Three motor leads, each 1.8 mm thick, run along the top of a quadcopter's arm in the propeller's air. They need a cover against chafing and flying grit.

Distances are in mm along the arm, inward from the motor's axis. The motor is 29 across, so it ends at 14.5. The housing's wall stands at 75, with an opening 13 wide and 4.4 high above the arm's top, through which the leads come down onto the arm. The arm's flat top is 11.2 wide. No screws may go into the arm for this.

The cover must come off in the field when an arm is changed. It bears no load but air and light knocks. Each craft has four, so 800 a year.

Side by side the leads take about 5.6 × 1.8 mm. A channel 9 mm wide and 2 mm high inside, open below, holds them flat on the arm. With 1 mm walls it is 11 mm wide outside and sits on the arm's flat top.

It is 58.5 mm long, which leaves 0.6 mm to the housing and 1.4 mm to the motor. At the housing end the roof rises to 4.6 mm, just above the top of the opening, so the leads can come down without a sharp bend. It then slopes to 3 mm over 4 mm of length.

The outside is smooth, with rounded upper edges, so tape wound round arm and cover holds it and is cut off for a repair. Sintered PA12 is tough at 1 mm and needs no supports inside the channel.

The part in FreeCAD (millimetres):

```python
"""Lead cover. X runs outward along the arm, with the motor's axis at x = 108.9; the arm's top is z = 0."""

import math

import FreeCAD as App
import Part
from FreeCAD import Vector

COVER_FROM, COVER_TO, COVER_W, COVER_H, COVER_WALL = 34.5, 93, 11, 3, 1
COVER_MOUTH, COVER_RAMP, COVER_MOUTH_H = 2.5, 4, 4.6


def cover_section(x, width, height, radius):
    y = width / 2
    bend = radius * (1 - math.sqrt(0.5))
    right_low, right_high = Vector(x, y, 0), Vector(x, y, height - radius)
    top_right, top_left = Vector(x, y - radius, height), Vector(x, -y + radius, height)
    left_high, left_low = Vector(x, -y, height - radius), Vector(x, -y, 0)
    return Part.Wire([
        Part.LineSegment(left_low, right_low).toShape(),
        Part.LineSegment(right_low, right_high).toShape(),
        Part.Arc(right_high, Vector(x, y - bend, height - bend), top_right).toShape(),
        Part.LineSegment(top_right, top_left).toShape(),
        Part.Arc(top_left, Vector(x, -y + bend, height - bend), left_high).toShape(),
        Part.LineSegment(left_high, left_low).toShape(),
    ])


def cover_loft(inset):
    stations = [(COVER_FROM, COVER_MOUTH_H), (COVER_FROM + COVER_MOUTH, COVER_MOUTH_H), (COVER_FROM + COVER_MOUTH + COVER_RAMP, COVER_H), (COVER_TO, COVER_H)]
    sections = [cover_section(x, COVER_W - 2 * inset, h - inset, 1.6 - inset) for x, h in stations]
    return Part.makeLoft(sections, True, True)  # solid, ruled


cover = cover_loft(0).cut(cover_loft(COVER_WALL)).removeSplitter()

result = cover
Part.show(result)
```
